- Carries a 120 kg palletizing arm on the floor and houses its cable loop. Datum: floor level, swing axis; the rear is −x. 300 a year.
- Floor: eight M20 anchors at (±320, ±270) and (±270, ±320) mm.
- Swing reducer: its fixed face rests at height 190, centred by a Ø310 spigot and held by twelve M16 on Ø250. Its Ø100 hollow stays open below. Its case turns above height 200. Its oil leaves the fixed face through a Ø8 way on Ø250, at 105° from +x toward +y.
- Cable loop: needs Ø500 × 130 mm clear under the reducer, with access from below. The cover there is Ø572 × 3 mm on a 2 mm gasket, with twelve M6 on Ø548; its screw heads must stay above the floor.
- Connector plate: 256 × 176 mm, upright at x = −365, centred at height 112. Six M6 hold it, at 0 and ±116 mm across and ±77 mm up and down. Its earth lead ends at an M6 screw inside the base.
- Stop: a Ø40 pin circles at radius 296, its tip at height 219. It must pass ±165° from the front, then be caught at height 235 with 26.4 kN at the drive's peak torque, and with 78 kN when an overrun at full speed bends the pin. The buffers are Ø40 × 20 mm, on M8 studs.
- Zeroing: a Ø8 gauge pin comes down from the arm at radius 304, and enters the base at the rear.
- Loads: 7.8 kN m of swing torque; allow 25 kN m of tilt.
- Indoors, dust and splashes.

The base is a floor frame, a reducer seat and a cable room at once. A cored sand casting in ductile iron gives all three in one piece, and 300 a year pays for the pattern.

A drum with a 16 mm wall and an inside radius of 259 mm holds the loop. Its roof is 28 mm thick under the bolt heads. Twelve M16 at 90 kN and a friction of 0.15 hold 12 × 90 × 0.15 × 0.125 = 20 kN m against 7.8.

The foot is 720 mm square and stands on four machined soles, 2 mm proud, so the floor plate meets these alone. Tilted toward a corner, 25 kN m pulls the two anchors at the opposite one with 25 / 0.83 / 2 = 15 kN each.

A box at the rear carries the connector plate. Its top, at 212 mm with a boss to 216, passes under the pin's tip. The stop lug on it is 52 mm wide; with 20 mm buffers the pin touches just past 167°. An overrun's 78 kN acts 30 mm above the middle of the box's 15 mm roof, which makes 2.4 kN m. Half goes to each side of the lug, where the roof is 130 mm across: 1200 N m / 4.9 cm³ = 245 MPa, and EN-GJS-500-7 yields at 320. A recess below takes a round cover.

The part in CadQuery (millimetres):

```python
"""Base."""

import cadquery as cq
from math import acos, atan2, copysign, cos, hypot, pi, sin, sqrt

ZERO_D = 8
ZERO_DEPTH = 12
DRAFT = 1.5
STOCK = 3
PAD = 2
LEAD_IN = 0.8
PITCH = {6: 1, 8: 1.25}
CLEAR = {16: 17.5, 20: 22}
TOOLING_D = 8  # holes by which a casting is screwed to the machine's table
PLUG = 12
PLUG_PITCH = 1.5
GREASE_WAY = 8
REDUCER_OUTPUT = 310
O_RING_CORD = 3.5
GROOVE_DEPTH = 2.8
FOOT, FOOT_R, FOOT_H, FOOT_WAIST = 295, 65, 40, 305  # 720 square
FOOT_WAIST_R = 400
SOLES, SOLE_R = [(sx * FOOT, sy * FOOT) for sx in (1, -1) for sy in (1, -1)], 58
ANCHOR_LONG, ANCHOR_SHORT = 320, 270  # anchors on 640 and 540 spacings
DRUM_R, DRUM_H, DRUM_WALL, DRUM_ROOF = 275, 186, 16, 160
BOX_END, BOX_START, BOX_HALF, BOX_H, BOX_WALL = -365, -200, 140, 212, 15
WINDOW_W, WINDOW_H, WINDOW_R, WINDOW_Z = 210, 130, 14, 112
WAIST_Z, WAIST_PILOT = 190, 6
BASE_PCD, BASE_BOLTS, BASE_BORE = 250, 12, 170
STOP_R, STOP_Z, LUG_HALF, LUG_TOP = 296, 235, 26, 257
BUFFER_STUD = 8
BOX_BOSS, BOX_BOSS_R, BOX_BOSS_H = (-275, 108), 20, 4
PLATE_SCREWS = [(x, y) for x in (-116, 0, 116) for y in (-77, 77)]
BASE_BOND = (-180, -85)  # earth point
FLOOR_D = 572
FLOOR_PCD = 548
FLOOR_SCREWS = 12
FLOOR_SEAT = 13
BOX_FLOOR = 28
DRAIN_ANGLE, DRAIN_Z, DRAIN_FACE, DRAIN_RING = 105, 173, 268, 20  # the waist's oil leaves under the reducer, between two bolts
WAIST_ZERO_R = 304
ANCHORS = [(sx * a, sy * b) for sx in (1, -1) for sy in (1, -1) for a, b in ((ANCHOR_LONG, ANCHOR_SHORT), (ANCHOR_SHORT, ANCHOR_LONG))]


def level(z):
    return cq.Workplane("XY", origin=(0, 0, z))


def oblong(x0, x1, y0, y1, r):
    return cq.Sketch().push([((x0 + x1) / 2, (y0 + y1) / 2)]).rect(x1 - x0, y1 - y0).reset().vertices().fillet(r)


def disc(r):
    return cq.Sketch().circle(r)


def slab(sketch, z0, z1, edge=0, draft=DRAFT):
    """The sketch at z0, drawn up to z1 with draft, and rounded there."""
    body = level(z0).placeSketch(sketch).extrude(z1 - z0, taper=draft)
    return body.faces(">Z").edges().fillet(edge) if edge else body


def lathe(profile):
    """A body of revolution about z from (diameter, z) corners."""
    return cq.Workplane("XZ").polyline([(d / 2, z) for d, z in profile]).close().revolve(360, (0, 0), (0, 1))


def pad(r, z0, z1):
    """A round pad that rises from a cast face at z0 to z1. Its flared root ends above PAD, so facing it there leaves a blunt rim."""
    way = copysign(PAD, z1 - z0)
    return lathe([(0, z0 - 2 * way), (2 * r + 5.2, z0 - 2 * way), (2 * r + 5, z0 - way / 2), (2 * r, z0 + 1.3 * way), (2 * r - 0.2, z1), (0, z1)])


def tap_drill(d):
    return round(d - PITCH[d] + 0.001, 1)


def tap(spots, d, depth):
    """Threaded holes that run along the workplane's normal, drilled three pitches past the thread."""
    thread = spots.circle(d / 2).extrude(depth)
    return thread.union(spots.circle(tap_drill(d) / 2).extrude(depth + 3 * PITCH[d]))


def seat(d, depth):
    """A bore with a lead-in, down from the origin."""
    profile = [(0, 0), (d + 2 * LEAD_IN, 0), (d, -LEAD_IN), (d, -depth), (0, -depth)]
    if d <= 25:  # reamed, in a hole that is drilled deeper
        profile[-1:] = [(d - 0.3, -depth), (d - 0.3, -depth - 0.5), (0, -depth - 0.5)]
    return lathe(profile)


def on_drain(body):
    return body.rotate((0, 0, 0), (0, 0, 1), DRAIN_ANGLE)


# feet: four round corners, joined by straight flanks and a hollow waist
tilt = pi / 2 - atan2(FOOT_WAIST - FOOT, FOOT) - acos(FOOT_R / hypot(FOOT, FOOT_WAIST - FOOT))
flank_x, flank_y = FOOT - FOOT_R * sin(tilt), FOOT + FOOT_R * cos(tilt)
waist_centre = FOOT_WAIST + FOOT_WAIST_R / cos(tilt)
waist_x, waist_y = FOOT_WAIST_R * sin(tilt), waist_centre - FOOT_WAIST_R * cos(tilt)
corner = FOOT + FOOT_R / sqrt(2)
side = [(waist_x, waist_y), (0, waist_centre - FOOT_WAIST_R), (-waist_x, waist_y), (-flank_x, flank_y), (-corner, corner), (-flank_y, flank_x)]

feet = level(PAD).moveTo(flank_x, flank_y)
for c, s in ((1, 0), (0, 1), (-1, 0), (0, -1)):
    p = [(c * x - s * y, s * x + c * y) for x, y in side]
    feet = feet.lineTo(*p[0]).threePointArc(p[1], p[2]).lineTo(*p[3]).threePointArc(p[4], p[5])
feet = feet.close().extrude(FOOT_H - PAD, taper=DRAFT).faces(">Z").edges().fillet(6)

# casting
base = (
    feet.union(slab(disc(DRUM_R), PAD, DRUM_H, 35))
    .edges(cq.selectors.NearestToPointSelector((0, 0, FOOT_H)))
    .fillet(12)
    .union(slab(oblong(BOX_END - 5.5, BOX_START, -BOX_HALF - 4, BOX_HALF + 4, 18), PAD, BOX_H, 8, 1.1))
    .union(slab(oblong(-STOP_R - 30, -STOP_R + 30, -LUG_HALF - 3, LUG_HALF + 3, 8), BOX_H - 1, LUG_TOP, 3))
)
for x, y in SOLES:
    base = base.union(pad(SOLE_R, PAD, -STOCK).translate((x, y, 0)))
base = (
    base.union(slab(disc(BOX_BOSS_R), BOX_H - 1, BOX_H + BOX_BOSS_H, 2).translate((*BOX_BOSS, 0)))
    .union(pad(170, DRUM_H, WAIST_Z + WAIST_PILOT + STOCK))
    .union(on_drain(slab(oblong(DRUM_R - 45, DRAIN_FACE, -14, 14, 4), DRUM_ROOF - 5, DRUM_H, 3, 0)))
    .cut(slab(disc(DRUM_R - DRUM_WALL), -STOCK, DRUM_ROOF, 22))
    .cut(slab(oblong(BOX_END + BOX_WALL, BOX_START - BOX_WALL + 4, BOX_WALL - BOX_HALF - 3, BOX_HALF - BOX_WALL + 3, 16), BOX_FLOOR, BOX_H - BOX_WALL, 8))
    .cut(slab(disc(FLOOR_D / 2 - 1), -STOCK, FLOOR_SEAT - STOCK))
    .cut(slab(disc(BASE_BORE / 2), DRUM_ROOF - 1, BOX_H))
)
window = (
    cq.Workplane("YZ", origin=(BOX_END - 15, 0, WINDOW_Z))
    .placeSketch(oblong(-WINDOW_W / 2, WINDOW_W / 2, -WINDOW_H / 2, WINDOW_H / 2, WINDOW_R))
    .extrude(45)
)
base = base.cut(window)

# faced end of the box
base = base.cut(cq.Workplane("YZ", origin=(BOX_END, 0, 0)).rect(800, 800).extrude(-20))

# seats of the buffers
base = base.cut(level(BOX_H + PAD).pushPoints([(-STOP_R, s * (LUG_HALF + 10)) for s in (1, -1)]).rect(80, 20).extrude(50))

# soles
base = base.cut(level(0).pushPoints(SOLES).circle(SOLE_R + 2).extrude(-2 * STOCK))

# reducer pad and seat
base = base.cut(level(WAIST_Z + WAIST_PILOT).circle(344 / 2).extrude(2 * STOCK))
base = base.cut(seat(REDUCER_OUTPUT, WAIST_PILOT).translate((0, 0, WAIST_Z + WAIST_PILOT)))

# anchor spot faces and holes
base = base.cut(level(FOOT_H - PAD).pushPoints(ANCHORS).circle(42 / 2).extrude(PAD + 2 * STOCK))
base = base.cut(level(FOOT_H - PAD).pushPoints(ANCHORS).circle(CLEAR[20] / 2).extrude(-FOOT_H))

# locating holes
for s in (1, -1):
    locating = seat(20, FOOT_H + 1).rotate((0, 0, 0), (1, 0, 0), 180)
    base = base.cut(locating.translate((s * ANCHOR_SHORT, ANCHOR_SHORT, 0)))

# tooling holes
base = base.cut(level(FOOT_H).polarArray(610 / 2, 45, 360, 4).circle(TOOLING_D / 2).extrude(-FOOT_H - 4))

# carrier bolt spot faces and holes
base = base.cut(level(DRUM_ROOF + PAD).polarArray(BASE_PCD / 2, 0, 360, BASE_BOLTS).circle(30 / 2).extrude(-PAD - 2 * STOCK))
base = base.cut(level(WAIST_Z).polarArray(BASE_PCD / 2, 0, 360, BASE_BOLTS).circle(CLEAR[16] / 2).extrude(DRUM_ROOF - WAIST_Z))

# connector plate screws
base = base.cut(tap(cq.Workplane("YZ", origin=(BOX_END, 0, WINDOW_Z)).pushPoints(PLATE_SCREWS), 6, 24))

# floor seat and screws
base = base.cut(level(FLOOR_SEAT).circle(FLOOR_D / 2 + 2).extrude(PAD - FLOOR_SEAT - 2 * STOCK))
base = base.cut(tap(level(FLOOR_SEAT).polarArray(FLOOR_PCD / 2, 15, 360, FLOOR_SCREWS), 6, 10))

# bonding spot face and screw
base = base.cut(level(DRUM_ROOF + PAD).pushPoints([BASE_BOND]).circle(42 / 2).extrude(-PAD - 2 * STOCK))
base = base.cut(tap(level(DRUM_ROOF + PAD).pushPoints([BASE_BOND]), 6, 11))

# zeroing hole
base = base.cut(seat(ZERO_D, ZERO_DEPTH).translate((-WAIST_ZERO_R, 0, LUG_TOP)))

# drain ring groove and mouth
mouth = [(BASE_PCD / 2, 0)]
base = base.cut(on_drain(level(WAIST_Z - GROOVE_DEPTH).pushPoints(mouth).circle(DRAIN_RING / 2 + O_RING_CORD).extrude(GROOVE_DEPTH + 2 * STOCK)))
base = base.cut(on_drain(level(WAIST_Z).pushPoints(mouth).circle(GREASE_WAY / 2).extrude(DRAIN_Z - WAIST_Z)))

# drain port and way, with the cone at the end of the drilled hole
way_d, way_end = PLUG - PLUG_PITCH, BASE_PCD / 2 - 3
drain_way = (
    cq.Workplane("XZ", origin=(0, 0, DRAIN_Z))
    .polyline([
        (DRAIN_FACE, 0),
        (DRAIN_FACE, PLUG / 2),
        (DRAIN_FACE - 14, PLUG / 2),
        (DRAIN_FACE - 14, way_d / 2),
        (way_end, way_d / 2),
        (way_end - 0.3 * way_d, 0),
    ])
    .close()
    .revolve(360, (0, 0), (1, 0))
)
base = base.cut(on_drain(drain_way))

# buffer studs
for plane, s in (("XZ", 1), ("ZX", -1)):
    base = base.cut(tap(cq.Workplane(plane, origin=(-STOP_R, s * LUG_HALF, STOP_Z)), BUFFER_STUD, 17))

result = base
```
